- The job: close a tilting camera housing from behind, let its ribbon out, and stop the camera at level.
- Measure from the centre of the tilt axis: x along the axis, y up, z forward along the view.
- The front half ends at z = 0 with an outline of 14.4 x 11.4 mm, corners 3.5. Its pivot stubs, 3.1 mm across, lie on the axis and run out through both sides.
- The camera module ends at z = 0.3; its ribbon is 4 mm wide and leaves at the back.
- A fixed post on the aircraft stands behind: 1.7 mm wide, centred at x = 3.8, top at y = −0.7, front face at z = −7.3. The aircraft's body begins at z = −8.5.
- From level the view tilts 90° down, so the back swings up.
- Worst load: a fingertip pushing the front upward with 5 N, 7 mm ahead of the axis.
- 100,000 a year, for indoor and fair-weather use.

A shallow cup in ABS does this, moulded with its parting at the rim. It is 4.8 mm deep with walls of about 1 mm, which leaves some 4 mm behind the module for the ribbon to bend. A slot of 4.6 x 1.4 mm lets the ribbon out near the axis, where it moves least.

Half-round notches of 3.16 mm fit over the stubs and locate the two halves up and down and against twisting. Along the axis the back can still slide, so a gluing jig holds the sides of both halves flush until the joint has set; it needs no other pins. The back edge has a 2.0 mm chamfer.

For the level stop, a tab 2.6 mm wide and 1.4 mm thick reaches back to z = −8.2. It overlaps the post by 0.9 mm and still swings clear of the body. The fingertip's 35 N mm puts 35 / 7.75 = 4.5 N on the tab. At its root, 2.95 mm away, that is 13 N mm on a section modulus of 0.85 mm³: 16 MPa, which ABS carries.

The model, in FreeCAD:

```python
"""Camera back."""

import math
import FreeCAD as App
import Part
from FreeCAD import Vector

WALL = 1.0
DRAFT = 1.0
LEAST_DRAFT = 0.6
CAMERA_WIDTH = 14.4
CAMERA_HEIGHT = 11.4
CAMERA_CORNER = 3.5
CAMERA_BACK = 4.8
STUB_D = 3.1
STUB_END = 10.2
TILT_TAB, TILT_TAB_X, TILT_TAB_REACH = (2.6, 1.4), 3.8, 8.2  # the level stop


def outline(width, height, z, corner=0, at=(0, 0)):
    x0, x1 = at[0] - width / 2, at[0] + width / 2
    y0, y1 = at[1] - height / 2, at[1] + height / 2
    if not corner:
        return Part.makePolygon([Vector(x0, y0, z), Vector(x1, y0, z), Vector(x1, y1, z), Vector(x0, y1, z), Vector(x0, y0, z)])
    r, up = corner, Vector(0, 0, 1)
    return Part.Wire([
        Part.makeLine(Vector(x0 + r, y0, z), Vector(x1 - r, y0, z)),
        Part.makeCircle(r, Vector(x1 - r, y0 + r, z), up, 270, 360),
        Part.makeLine(Vector(x1, y0 + r, z), Vector(x1, y1 - r, z)),
        Part.makeCircle(r, Vector(x1 - r, y1 - r, z), up, 0, 90),
        Part.makeLine(Vector(x1 - r, y1, z), Vector(x0 + r, y1, z)),
        Part.makeCircle(r, Vector(x0 + r, y1 - r, z), up, 90, 180),
        Part.makeLine(Vector(x0, y1 - r, z), Vector(x0, y0 + r, z)),
        Part.makeCircle(r, Vector(x0 + r, y0 + r, z), up, 180, 270),
    ])


def prism(width, height, start, end, corner=0, at=(0, 0), taper=DRAFT, edge=0):
    """An extrusion that narrows by its draft from start to end; edge chamfers the end."""
    length, way = abs(end - start), math.copysign(1, end - start)
    slope = math.tan(math.radians(taper))
    steps = [(0, 0)]  # (distance from start, inset)
    if edge:
        shoulder = length - edge * math.cos(math.radians(taper))
        steps.append((shoulder, shoulder * slope))
    steps.append((length, length * slope + edge))
    sections = [
        outline(width - 2 * by, height - 2 * by, start + way * along, corner - by if corner else 0, at)
        for along, by in steps
    ]
    return Part.makeLoft(sections, True, True)


part = prism(CAMERA_WIDTH, CAMERA_HEIGHT, 0, -CAMERA_BACK, CAMERA_CORNER, edge=2.0)

gap = WALL + 0.05
part = part.cut(prism(CAMERA_WIDTH - 2 * gap, CAMERA_HEIGHT - 2 * gap, 0, gap - CAMERA_BACK, CAMERA_CORNER - gap, edge=1.45))

# the stubs locate the halves across the axis, not along it
part = part.cut(Part.makeCylinder((STUB_D + 0.06) / 2, 2 * STUB_END, Vector(-STUB_END, 0, 0), Vector(1, 0, 0)))

part = part.fuse(prism(*TILT_TAB, -CAMERA_BACK, -TILT_TAB_REACH, at=(TILT_TAB_X, 0), taper=LEAST_DRAFT)).removeSplitter()

part = part.cut(Part.makeBox(4.6, 1.4, CAMERA_BACK - 2, Vector(-4.6 / 2, -1.4 / 2, -CAMERA_BACK)))  # for the ribbon

result = part
Part.show(result)
```
